Each shin of a user in our standing robot rests in a shell, open to the rear, that guides the leg and holds its padding. Datum: the middle of the bracket's four screws on the shell's front face, 64 mm below that face's top edge, x rearward, z up along the shell, which leans 14° forward.

In front sits a steel bracket, 50 mm wide and 56 mm high, with four M5 screws at y ±16, z ±21. They thread into a 60 x 112 x 5 mm steel backing inside the shell. That backing takes the shin's push of about 370 N. Padding inside is 15 mm thick at the front and 6 mm at the sides.

The leg has a calf of up to 400 mm girth and narrows toward the ankle. A strap closes behind it and grips a hook patch on the outside of each side, from x = 36 to x = 90 and z = -75 to z = +45. Skin contact, daily disinfecting, 2,000 a year.

Because the steel backing clamps through to the bracket, the shell itself only guides the leg. A 3 mm ABS moulding is enough, wipes clean, and pays for its tool at this quantity.

The form is a trough that follows the leg: about 82 mm wide at the lower end of its front and 134 mm at the top, over 208 mm of height. The sides flare by 12°. With the padding in, a calf 127 mm across at the datum's height then reaches the front pad before it wedges between the sides. The same flare is ample draft for drawing the moulding along x.

The sides are deepest beside the calf, where the hook patches need their surface, and sweep forward toward the ankle. The corners of the sides are rounded. Four 5.5 mm holes pass the bracket's screws, and the moulding's sprue mark lies under the bracket. Below the bracket the front stays closed. Nothing is screwed on there, and spare fixing holes, even of 3 mm, would open onto the padding, where dirt and disinfectant collect and no cloth reaches, so the shell would miss the need for daily disinfecting.

The model, in CadQuery:

```python
"""Knee shell."""

import math
import cadquery as cq

SIDES = (-1, 1)  # left, right


def rounded_outline(corners):
    """A sketch through corners (x, y) or (x, y, radius)."""
    outline = cq.Sketch().polygon([c[:2] for c in (*corners, corners[0])])
    for c in corners:
        if len(c) > 2:
            corner = cq.selectors.NearestToPointSelector((*c[:2], 0))
            outline = outline.vertices(corner).fillet(c[2]).reset()
    return outline


def both_sides(corners):
    """Corners of one half (y > 0), followed by their mirror images."""
    return [*corners, *[(c[0], -c[1], *c[2:]) for c in reversed(corners)]]


CLEAR = {3: 3.4, 4: 4.5, 5: 5.5, 6: 6.6, 8: 9, 12: 13}  # clearance holes of metric screws
KNEE_ROWS, KNEE_FLARE = ((-160, 39, 22), (80, 69, 36)), 12  # height, half width, corner radius; a calf of 400 girth seats on the front
KNEE_WALL = 3
KNEE_SCREWS = [(a * 16, b * 21) for a in SIDES for b in SIDES]
KNEE_SIDE = [(-5, -144), (21, -142, 13), (45, -97, 60), (88, -50, 40), (95, 30, 22), (-5, 66)]


def knee_body(front, wings):
    """The shin's trough, open toward +x; so far inside the shell's front and its wings."""
    spread = math.tan(math.radians(KNEE_FLARE))
    sections = []
    for z, half, radius in KNEE_ROWS:
        outline = rounded_outline(both_sides([
            (front, half - wings + spread * front, radius - wings),
            (140 + front, half - wings + spread * (140 + front)),
        ]))
        sections.append(outline.moved(cq.Location((0, 0, z + math.copysign(front / 4, z)))))
    return cq.Workplane("XY").placeSketch(*sections).loft(ruled=True)


side = (
    cq.Workplane("XZ")
    .workplane(offset=-100)
    .placeSketch(rounded_outline(KNEE_SIDE))
    .extrude(200)
)

# the only holes: others would open onto the padding
screws = cq.Workplane("YZ").pushPoints(KNEE_SCREWS).circle(CLEAR[5] / 2).extrude(10)

result = (
    knee_body(0, 0)
    .cut(knee_body(KNEE_WALL, KNEE_WALL))
    .intersect(side)
    .cut(screws)
)
```
